This part joins the motors, battery and circuit board of an 80 mm ducted quadcopter. Heights are from the motors' mounting faces.

- Four motors on a 56.6 mm square, each with three M1.4 threads, 1.8 mm deep, on a 6.6 mm circle. Screws are 3 mm long. A shaft with a 3.25 mm clip ends 1.3 mm below.
- Propellers 45 mm across, tips 11.4 to 12.2 mm up. A flat wall must not reach them.
- Board 31.3 mm square, turned 45 degrees, underside at 7.8 mm. Its edges are hollowed to 24.9 mm from the motors' axes. Its holes form a 25.5 mm square and hold rubber grommets with 2.3 mm bores. Grommets and board stack to 5.4 mm free and 5.0 mm clamped, by 1.2 mm self-tapping screws.
- Plugs hang 4.9 mm below the board.
- Battery 17 by 13 mm, 30 g, under the board, changed without tools.
- Thrust 1.1 N a motor; 2 m falls.
- 10,000 a year; tools take four slides.

Falls and 10,000 a year point to one injection moulding in polypropylene, which is light and bends before it breaks. Four slides open the sides.

Each motor pad is 1.4 mm thick, so the screws hold 1.6 mm of the 1.8 mm thread. Its 3.8 mm centre hole clears the clip. Four struts of 2.1 by 1.3 mm carry the pad at about 10 MPa under full thrust.

The ducts have 1 mm walls and a 46.8 mm bore. A 50.4 mm lip meets a wall 2.7 mm before the blades do. Toward the board the lip is left off to save room.

Posts 2.5 mm thick stretch the grommets' bores, and their 5.0 mm height stops the clamping. A 1 mm pilot takes the screw.

The battery slides between two straps and an eight-sided band, 13.1 mm apart. A 0.8 mm ridge on each strap makes it spring against the pack. The band's chamfered lower edge leads the pack in.

The part in CadQuery (millimetres):

```python
"""Frame. z = 0 is the underside of the battery straps, 13 mm below the motors' mounting faces; +y is the rear, +x the left."""

from math import asin, atan, atan2, degrees, hypot, radians, sqrt, tan
import cadquery as cq

WHEELBASE = 80
ARM = WHEELBASE / 2 / sqrt(2)
HOLE_SQUARE = 25.5  # the usual hole square of whoop boards, stood on a corner
POST_AT = HOLE_SQUARE / sqrt(2)
DRAFT = tan(radians(0.6))
ROTORS = {
    "rear right": (-1, 1, 255, 5, 1),
    "front right": (-1, -1, 105, 62, -1),
    "rear left": (1, 1, 285, 62, -1),
    "front left": (1, -1, 75, 14, 1),
}
DUCT_BORE, DUCT_WALL, DUCT_Z, DUCT_H = 46.8, 1, 17, 7
DUCT_TOP = DUCT_Z + DUCT_H
LIP_D, LIP_H, LIP_ROUND = 50.4, 2, 0.6
PAD_D, PAD_T, PAD_TOP, PAD_HOLE, PAD_BLEND = 10, 1.4, 13, 3.8, 1.5
MOTOR_PCD = 6.6
SCREW_CLEAR = 1.6
STRUT_W, STRUT_T, STRUT_EDGE, STRUT_R, STRUT_FROM = 2.1, 1.3, 0.5, 40, 4.3
STRUT_Z = PAD_TOP - PAD_T / 2
STRUT_END, STRUT_BLEND, BUMP_D, BUMP_AT, BUMP_Z = 23.9, 0.8, 2.3, 23.6, 17.1
TAB_FROM, TAB_TO, TAB_T, TAB_HOLE_AT, TAB_HOLE, TAB_EYE, TAB_BLEND = 28.7, 32.6, 0.9, 30.7, 2, 5, 0.8
BAND_FLAT, BAND_SLANT, BAND_WALL, BAND_Z, BAND_TOP = 19, 16.5, 1.4, 14, 17.6  # the eight-sided band under the board
BAND_LEAD_IN = 1.2  # leads the pack's nose under the far side of the band
SHELF_AT, SHELF_D, SHELF_T = 18.9, 6.4, 0.9
BRACE_W, BRACE_FOOT, BRACE_BLEND = 1.1, 21.5, 1.2
SEAT_D, SEAT_TOP, POST_D, POST_PILOT, POST_PILOT_DEEP = 4.4, 19.1, 2.5, 1, 4.5
PACK_W, CRADLE_L, STRAP_W, STRAP_T = 17, 25, 3, 0.9  # takes a 17 x 13 mm two-cell pack
RAIL_W, RAIL_H, UPPER_RAIL_Z, UPPER_RAIL_H, CRADLE_ROUND = 1.2, 2, 10.6, 2, 1.2
GRIP_L, GRIP_H, GRIP_RAMP = 8, 0.8, 30  # a ridge on each strap springs the pack against the band
LEG_HEAD, LEG_HEAD_TOP = (2.3, 2.8), 16.6  # each leg runs on up the band's inner face
BOARD_T = 1.6
BOARD_Z = 20.8
BOARD_TOP = BOARD_Z + BOARD_T
GROMMET_FLANGE = BOARD_Z - SEAT_TOP
STACK_TOP = BOARD_TOP + GROMMET_FLANGE


def turned(body, angle):
    return body.rotate((0, 0, 0), (0, 0, 1), angle)


def duct_wall(lipped):
    """The duct's section: with its flared lip, or plain where it passes the board."""
    bore, outside, lean = DUCT_BORE / 2, DUCT_BORE / 2 + DUCT_WALL, DRAFT * DUCT_H
    shoulder = DUCT_TOP - LIP_ROUND
    section = cq.Workplane("XZ").moveTo(bore + lean, shoulder).lineTo(bore, DUCT_Z).lineTo(outside, DUCT_Z)
    if lipped:
        flare, lip = (outside + lean, DUCT_TOP - LIP_H), (LIP_D / 2, shoulder - 0.3)
        dx, dz = lip[0] - flare[0], lip[1] - flare[1]
        bulge = tan((atan2(dx, dz) - atan(0.25)) / 2)  # the flare starts out at a slope of 1 in 4
        middle = ((flare[0] + lip[0] - dz * bulge) / 2, (flare[1] + lip[1] + dx * bulge) / 2)
        return (
            section.lineTo(*flare)
            .threePointArc(middle, lip)
            .lineTo(LIP_D / 2, shoulder)
            .radiusArc((LIP_D / 2 - LIP_ROUND, DUCT_TOP), -LIP_ROUND)
            .lineTo(bore + lean + LIP_ROUND, DUCT_TOP)
            .radiusArc((bore + lean, shoulder), -LIP_ROUND)
            .close()
        )
    return (
        section.lineTo(outside - lean, shoulder)
        .threePointArc(((bore + outside) / 2, shoulder + DUCT_WALL / 3), (bore + lean, shoulder))
        .close()
    )


def strut_arc(width, thickness, edge):
    return (
        cq.Workplane("YZ", origin=(STRUT_FROM, 0, STRUT_Z))
        .placeSketch(cq.Sketch().rect(width, thickness).vertices().fillet(edge))
        .revolve(degrees(asin((STRUT_END - STRUT_FROM) / STRUT_R)), (0, STRUT_R, 0), (-1, STRUT_R, 0))
        .faces(">X")
        .edges()
        .fillet(edge * 0.6)
    )


def strut():
    """A strut along x that sweeps up from the motor pad, and blends into the duct."""
    plan = (
        cq.Workplane()
        .circle(DUCT_BORE / 2 + DUCT_WALL)
        .circle(DUCT_BORE / 2 + 0.05)
        .extrude(DUCT_TOP)
        .union(
            cq.Workplane()
            .center(STRUT_END - 2 * STRUT_BLEND, 0)
            .rect(4 * STRUT_BLEND, STRUT_W - 0.1)
            .extrude(DUCT_TOP)
        )
        .edges("|Z")
        .filter(lambda e: abs(e.Center().y) > 0.1 and e.Center().x > STRUT_END - 2 * STRUT_BLEND)
        .fillet(STRUT_BLEND)
    )
    return (
        strut_arc(STRUT_W + 2 * STRUT_BLEND, STRUT_T - STRUT_EDGE, STRUT_EDGE / 2)
        .intersect(plan)
        .union(strut_arc(STRUT_W, STRUT_T, STRUT_EDGE))
    )


def duct():
    """The rear left duct about its motor's axis, with struts and pad."""
    ring = turned(duct_wall(True).revolve(270, (0, 0, 0), (0, 1, 0)), -90)
    ring = ring.union(turned(duct_wall(False).revolve(90, (0, 0, 0), (0, 1, 0)), 180))

    pad_base = (0, 0, PAD_TOP - PAD_T)
    pad = cq.Workplane(origin=pad_base).circle(PAD_D / 2).extrude(PAD_T)
    stub = cq.Workplane(origin=pad_base).rect(PAD_D + 2 * PAD_BLEND - 0.6, STRUT_W + 0.1).extrude(PAD_T)
    for turn in (0, 90):
        pad = pad.union(turned(stub, turn))
    pad = (
        pad.edges("|Z")
        .filter(lambda e: abs(hypot(e.Center().x, e.Center().y) - PAD_D / 2) < 0.01)
        .fillet(PAD_BLEND)
    )
    ring = ring.union(pad)

    arm = strut()
    for turn in (0, 90, 180, 270):
        ring = ring.union(turned(arm, turn))

    bump = cq.Workplane().sphere(BUMP_D / 2).rotate((0, 0, 0), (0, 1, 0), 90).translate((BUMP_AT, 0, BUMP_Z))
    for turn in (0, 90):
        ring = ring.union(turned(bump, turn))  # the outer struts end in bumpers

    holes = (
        cq.Workplane(origin=pad_base)
        .circle(PAD_HOLE / 2)
        .polarArray(MOTOR_PCD / 2, ROTORS["rear left"][2], 360, 6)
        .circle(SCREW_CLEAR / 2)
        .extrude(PAD_T)
    )
    return ring.cut(holes)


def band_outline(inset):
    flat = BAND_FLAT - inset
    corner = (BAND_SLANT - inset) * sqrt(2) - flat
    return (
        cq.Workplane(origin=(0, 0, BAND_Z))
        .polyline([
            (flat, -corner), (flat, corner), (corner, flat), (-corner, flat),
            (-flat, corner), (-flat, -corner), (-corner, -flat), (corner, -flat),
        ])
        .close()
    )


def tab():
    """The rear link tab, blended into both ducts."""
    base = cq.Workplane(origin=(0, 0, DUCT_TOP - 0.1 - TAB_T))
    length = TAB_TO - TAB_FROM + TAB_BLEND
    gap = (
        base.center(0, TAB_FROM - TAB_EYE / 2)
        .rect(2 * ARM - DUCT_BORE - 2 * DUCT_WALL + 0.1, TAB_EYE)
        .extrude(TAB_T)
        .edges("|Z")
        .fillet(TAB_BLEND + 0.1)
    )
    ducts = base.pushPoints([(ARM, ARM), (-ARM, ARM)]).circle(DUCT_BORE / 2 + DUCT_WALL * 0.6).extrude(TAB_T)
    return (
        base.center(0, TAB_TO - length / 2)
        .rect(ARM, length)
        .extrude(TAB_T)
        .union(base.center(0, TAB_HOLE_AT).circle(TAB_EYE / 2).extrude(TAB_T))
        .cut(gap)
        .cut(ducts)
        .edges("|Z")
        .filter(lambda e: abs(e.Center().y - TAB_TO) < 0.01 and abs(e.Center().x) < TAB_EYE / 2)
        .fillet(TAB_BLEND)
        .cut(base.center(0, TAB_HOLE_AT).circle(TAB_HOLE / 2).extrude(TAB_T))
    )


def brace_plan():
    """The brace from above: a rib under the shelf, which flares where it leaves the shelf and where it meets the tab."""
    wide, start = BRACE_W + 2 * BRACE_BLEND, SHELF_AT + SHELF_D / 2 - 0.5
    length = TAB_HOLE_AT - BRACE_FOOT
    side = (wide + BRACE_W) / 2
    middle = (start + TAB_FROM + 0.05) / 2
    sides = (
        cq.Workplane()
        .pushPoints([(-side, middle), (side, middle)])
        .rect(wide, TAB_FROM + 0.05 - start)
        .extrude(DUCT_TOP)
        .edges("|Z")
        .fillet(BRACE_BLEND + 0.1)
    )
    return (
        cq.Workplane()
        .center(0, BRACE_FOOT - 0.4 + length / 2)
        .rect(wide, length)
        .extrude(DUCT_TOP)
        .cut(sides)
        .union(
            cq.Workplane()
            .center(0, (POST_AT + BRACE_FOOT) / 2)
            .rect(BRACE_W, BRACE_FOOT - POST_AT)
            .extrude(DUCT_TOP)
        )
    )


def board_mount():
    """The rear link tab, with its brace, shelf, seat and post."""
    shelf_z = BAND_TOP - 0.1 - SHELF_T
    brace = (
        cq.Workplane("YZ")
        .polyline([
            (BAND_FLAT - 0.3, BAND_Z + 0.8), (BRACE_FOOT - 0.5, shelf_z + 0.1), (BRACE_FOOT + 0.8, shelf_z + 0.1),
            (TAB_FROM + 0.6, DUCT_TOP - TAB_T), (TAB_FROM + 0.6, DUCT_TOP - 0.3), (TAB_FROM - 0.1, DUCT_TOP - 0.3),
            (BRACE_FOOT - 0.2, shelf_z + SHELF_T - 0.2), (BAND_FLAT - 0.3, shelf_z + SHELF_T - 0.2),
        ])
        .close()
        .extrude(SHELF_D / 2, both=True)
        .intersect(brace_plan())
    )
    shelf = (
        cq.Workplane(origin=(0, SHELF_AT, shelf_z))
        .circle(SHELF_D / 2)
        .extrude(SHELF_T)
        .cut(
            cq.Workplane(origin=(0, BAND_FLAT - BAND_WALL / 2 - SHELF_D, shelf_z))
            .rect(2 * SHELF_D, 2 * SHELF_D)
            .extrude(SHELF_T)
        )
    )
    seat = cq.Workplane(origin=(0, POST_AT, shelf_z + 0.1)).circle(SEAT_D / 2).extrude(SEAT_TOP - shelf_z - 0.1)
    post_h = STACK_TOP - SEAT_TOP
    post = cq.Solid.makeCone(POST_D / 2, POST_D / 2 - DRAFT * post_h, post_h, cq.Vector(0, POST_AT, SEAT_TOP))
    pilot = cq.Solid.makeCone(
        POST_PILOT / 2 - DRAFT * POST_PILOT_DEEP,
        POST_PILOT / 2,
        POST_PILOT_DEEP,
        cq.Vector(0, POST_AT, STACK_TOP - POST_PILOT_DEEP),
    )
    return brace.union(tab()).union(shelf).union(seat).union(post).cut(pilot)


def cradle_quarter():
    """One leg of the battery cradle, with its share of straps and rails."""
    x, y, top, rail_top = PACK_W / 2, CRADLE_L / 2, BAND_Z + 0.6, UPPER_RAIL_Z + UPPER_RAIL_H
    knee = RAIL_H + CRADLE_ROUND
    inner, outer = lambda z: x + DRAFT * z, lambda z: x + RAIL_W + DRAFT * z
    buttress = lambda z: outer(knee) + RAIL_W * (z - knee) / (rail_top - knee)

    # strap and leg
    front = (
        cq.Workplane("XZ")
        .polyline([(0, 0), (outer(0), 0), (outer(top), top), (inner(top), top), (inner(STRAP_T), STRAP_T), (0, STRAP_T)])
        .close()
        .extrude(-CRADLE_L)
        .edges(cq.selectors.NearestToPointSelector((outer(0), CRADLE_L / 2, 0)))
        .fillet(STRAP_T)
    )
    # leg and lower rail
    side = (
        cq.Workplane("YZ")
        .polyline([(0, 0), (y, 0), (y + DRAFT * top, top), (y - STRAP_W + DRAFT * top, top), (y - STRAP_W, RAIL_H), (0, RAIL_H)])
        .close()
        .extrude(PACK_W)
        .edges(cq.selectors.NearestToPointSelector((PACK_W / 2, y - STRAP_W, RAIL_H)))
        .fillet(CRADLE_ROUND)
    )
    # the open floor
    floor = (
        cq.Workplane(origin=(0, 0, -0.5))
        .placeSketch(cq.Sketch().rect(PACK_W, CRADLE_L - 2 * STRAP_W).vertices().fillet(CRADLE_ROUND))
        .extrude(STRAP_T + 1, taper=-1.5)
    )
    # the leg thickens toward the band
    thickening = (
        cq.Workplane("XZ")
        .polyline([(outer(knee), knee), (buttress(top), top), (outer(top), top)])
        .close()
        .extrude(-CRADLE_L)
        .intersect(
            cq.Workplane("YZ")
            .polyline([(y - STRAP_W + 0.1, 0), (y, 0), (y + DRAFT * top, top), (y - STRAP_W + 0.1 - DRAFT * top, top)])
            .close()
            .extrude(PACK_W)
        )
    )
    # upper rail
    rail = (
        cq.Workplane("XZ")
        .polyline([
            (edge(z) - 0.03, z)
            for edge, z in ((outer, UPPER_RAIL_Z), (buttress, UPPER_RAIL_Z), (buttress, rail_top), (outer, rail_top))
        ])
        .close()
        .extrude(STRAP_W / 2 - y)
    )
    # the leg's head, its corner cut off along the band's slanted side
    x0, y0 = inner(top) + 0.1, y - STRAP_W + 0.25
    x1, y1 = x0 + LEG_HEAD[0], y0 + LEG_HEAD[1]
    slant = (BAND_SLANT - BAND_WALL / 4) * sqrt(2)
    head = (
        cq.Workplane(origin=(0, 0, top))
        .polyline([(x0, y0), (x1, y0), (x1, slant - x1), (slant - y1, y1), (x0, y1)])
        .close()
        .extrude(LEG_HEAD_TOP - top, taper=1)
    )
    return front.intersect(side).cut(floor).union(thickening).union(rail).union(head)


def band():
    lead_in = (
        band_outline(BAND_WALL - BAND_LEAD_IN)
        .extrude(2 * BAND_LEAD_IN, taper=45)
        .intersect(cq.Workplane().box(PACK_W, 2 * BAND_FLAT, BAND_TOP, centered=(True, True, False)))
    )
    return (
        band_outline(0)
        .extrude(BAND_TOP - BAND_Z, taper=-0.6)
        .cut(band_outline(BAND_WALL).extrude(BAND_TOP - BAND_Z, taper=0.6))
        .cut(lead_in)
    )


grip_at = (CRADLE_L - STRAP_W) / 2
grips = (
    cq.Workplane(origin=(0, 0, STRAP_T))
    .pushPoints([(0, -grip_at), (0, grip_at)])
    .rect(GRIP_L, STRAP_W - 0.1)
    .extrude(GRIP_H, taper=90 - GRIP_RAMP)
)

frame = (
    cradle_quarter()
    .union(duct().translate((ARM, ARM, 0)))
    .mirror("YZ", union=True)
    .mirror("XZ", union=True)
    .union(band())
    .union(grips)
)
mount = board_mount()
for turn in (0, 90, 180, 270):
    frame = frame.union(turned(mount, turn))

result = frame
```
